To tension and track a conveyor belt, a fitter turns a hexagon-head M6 x 35 screw that pushes a sliding bearing plate along the side rail. This part holds that screw. The rail's outer face is 64 mm high and flat but for two grooves, 8 mm wide and 3 mm deep, 15 mm either side of its centreline. Behind each groove the rail is hollow, from 7 to 23 mm off the centreline. The bearing plate, 10 mm thick, lies on it and carries the roller, and its end stands 115 mm from the roller's axis. Plate and roller slide together, 5 mm either way; lengths along the rail count from the axis in its middle position. The screw must meet that end on the rail's centreline and push with about 200 N, while its head, 10 mm across flats, turns freely over the rail. 200 pieces a year are required.

The screw's height over the rail is the tight point. Its head is 11.5 mm across the corners, so the axis must stand more than 5.8 mm off the face, yet it has to hit a plate only 10 mm thick. I put it at 7 mm, in the middle of a block 14 mm high.

The block is milled from 6061, 64 mm long to match the rail. It runs from 127 to 143 mm from the roller's axis, which leaves 12 mm to the plate in its middle position and 7 mm when the plate is fully back. The M6 thread passes through all 16 mm, plenty for 200 N in aluminium.

Two M4 screws hold the block to the rail, 27.5 mm either side of the jack screw. The rail is solid there: its hollows end 23 mm from the centreline, and the M4 threads begin at 25.5 mm.

CAD program (OpenSCAD, mm):

```openscad
// Jack block.

$fn = 96;
eps = 0.01;

CLEARANCE = 4.5;  // M4

SIDE = [20, 64];
JACK_X = [127, 143];
JACK_HEIGHT = 14;
JACK_SCREWS = [for (y = [-27.5, 27.5]) [(JACK_X[0] + JACK_X[1]) / 2, y]];
TRACKING_SCREW = 6;
TRACKING_SCREW_LENGTH = 35;
TRACKING_SCREW_SEAT = [150, 0, JACK_HEIGHT / 2];

module jack() {
    difference() {
        translate([JACK_X[0], -SIDE[1] / 2, 0])
            cube([JACK_X[1] - JACK_X[0], SIDE[1], JACK_HEIGHT]);

        // Tracking screw
        translate(TRACKING_SCREW_SEAT)
            rotate([0, -90, 0])
                cylinder(d = TRACKING_SCREW, h = TRACKING_SCREW_LENGTH);

        // Jack screws
        for (p = JACK_SCREWS)
            translate([p[0], p[1], -eps])
                cylinder(d = CLEARANCE, h = JACK_HEIGHT + 2 * eps);
    }
}

jack();
```
